- The pipe leads two thin cables, 3 and 4 mm thick, out of a canister's lid under cover. It also serves as the handle for lifting the canister.
- Datum: the pipe's lower end, on its upright axis, 26 mm above the lid.
- Lower neighbour: a socket of 43 mm bore and 28 mm depth, with two opposite 5 mm rivet holes 14 mm above the datum, in the plane of the bend.
- Upper neighbour: a bought plastic elbow for 1 1/4 inch pipe. It slips 30 mm over the pipe's level end and turns the mouth down. The pipe ends 44 mm short of the elbow's corner, which lies 161 mm from the upright axis.
- A gloved hand needs at least 200 mm between handle and lid.
- Lifting load: 630 N upward, 69 mm from the upright axis.
- Spray and sun; 30 a year.

The elbow fixes the outside diameter at 42.4 mm. I choose a 2.6 mm wall in 316 and bend it once, through 90°.

The lift gives 630 N × 69 mm = 43 N m all the way down the upright part. The weakest place is the section with the rivet holes, at about 19 MPa with the direct pull added. The handle is therefore far from its limit.

The upright part rises 222 mm to the level axis. Its underside is then 227 mm above the lid, which leaves room for a glove. The level part reaches 117 mm, where the elbow takes over.

The bend's radius is 53 mm, only 1.25 times the diameter, so it is bent over a mandrel to stay round. That leaves 64 mm of straight pipe after the bend, enough for the elbow's 30 mm socket. The pipe is painted after drilling.

The part in FreeCAD (millimetres):

```python
"""Gooseneck pipe."""

import FreeCAD as App
import Part
from FreeCAD import Vector

WELL_TOP = 244
LID_T = 8
LID_TOP = WELL_TOP + LID_T
NECK_Z = 500
PIPE_D, PIPE_WALL, PIPE_BEND, PIPE_RUN = 42.4, 2.6, 53, 117
FOOT_SHOULDER = 26
FOOT_PIN_Z = 40
RIVET_D = 5
PIPE_RISE = NECK_Z - LID_TOP - FOOT_SHOULDER


def bent_rod(r):
    """A solid round rod that rises, bends and runs out along -x."""
    bend_z = PIPE_RISE - PIPE_BEND
    rise = Part.makeCylinder(r, bend_z)
    disc = Part.Face(Part.Wire(Part.makeCircle(r, Vector(0, 0, bend_z))))
    bend = disc.revolve(Vector(-PIPE_BEND, 0, bend_z), Vector(0, -1, 0), 90)
    run = Part.makeCylinder(
        r, PIPE_RUN - PIPE_BEND, Vector(-PIPE_BEND, 0, PIPE_RISE), Vector(-1, 0, 0)
    )
    return rise.multiFuse([bend, run]).removeSplitter()


part = bent_rod(PIPE_D / 2).cut(bent_rod(PIPE_D / 2 - PIPE_WALL))
rivet_hole = Part.makeCylinder(
    RIVET_D / 2, 2 * PIPE_D, Vector(-PIPE_D, 0, FOOT_PIN_Z - FOOT_SHOULDER), Vector(1, 0, 0)
)

result = part.cut(rivet_hole)
Part.show(result)
```
